A plastic junction box of under 1 kg hangs behind two posts of a moving carriage, but its screws lie between the posts, where there is nothing to hold them. Each side needs a piece that reaches from the post's rear face to two M4 screws, 23 mm inboard of the post's inner edge and 33 mm above and below the box's centre. The post is 40 mm wide. The carriage stops at about 16 m/s² some 20 times a minute. The screws go in from behind, with 6 mm of their length left for this piece, and a fitter has no access to nuts. Forty a year are needed.

Stopping the box takes at most 1 kg x 16 m/s² = 16 N, or 4 N a screw, so strength decides little. The thread does: without access to nuts, the piece itself must be tapped. Plate 5 mm thick gives M4 one and a quarter diameters, and the screws just come through.

The lug is laser-cut from S235, 48 x 84 mm. A strip 17 mm wide lies on the post and is welded there. Two ears, each 18 mm high, reach 31 mm inboard, with the threads 8 mm from their ends. The opening between the ears, 31 x 48 mm, takes away 58 g of the 158 g that a full plate would weigh, on a carriage that is stopped at every stroke. The threads are drilled and tapped in a jig before the lug is welded and coated, and are plugged for both, since spatter or powder would jam an M4 thread.

The model, in build123d:

```python
"""Box lug.

x = 0 is the ears' inboard end, 31 mm inboard of the post's inner edge, and y = 0 is the height of the box's centre.
The box lies on z = 0 and the post on z = 5.
"""

from build123d import *

BOTH = (-1, 1)
PLATE = 5
BEAM_SIDE = 115
CAR_TUBE_W = 20
CAR_SIDE = BEAM_SIDE + CAR_TUBE_W / 2
POST_W = 40
POST_SIDE = CAR_SIDE - POST_W / 2
BOX_SCREWS = [(a * 62, b * 33) for a in BOTH for b in BOTH]
LUG_IN, LUG_W, LUG_H, LUG_NOTCH = 54, 48, 84, 48
LUG_TAPS = [(x - LUG_IN, y, 4) for x, y in BOX_SCREWS if x > 0]

with BuildPart() as lug:
    with BuildSketch():
        RectangleRounded(LUG_W, LUG_H, 4, align=(Align.MIN, Align.CENTER))
        RectangleRounded(2 * (POST_SIDE - POST_W / 2 - LUG_IN), LUG_NOTCH, 6, mode=Mode.SUBTRACT)
    extrude(amount=PLATE)
    for x, y, d in LUG_TAPS:
        with Locations((x, y, PLATE)):
            Hole(d / 2)

result = lug.part
```
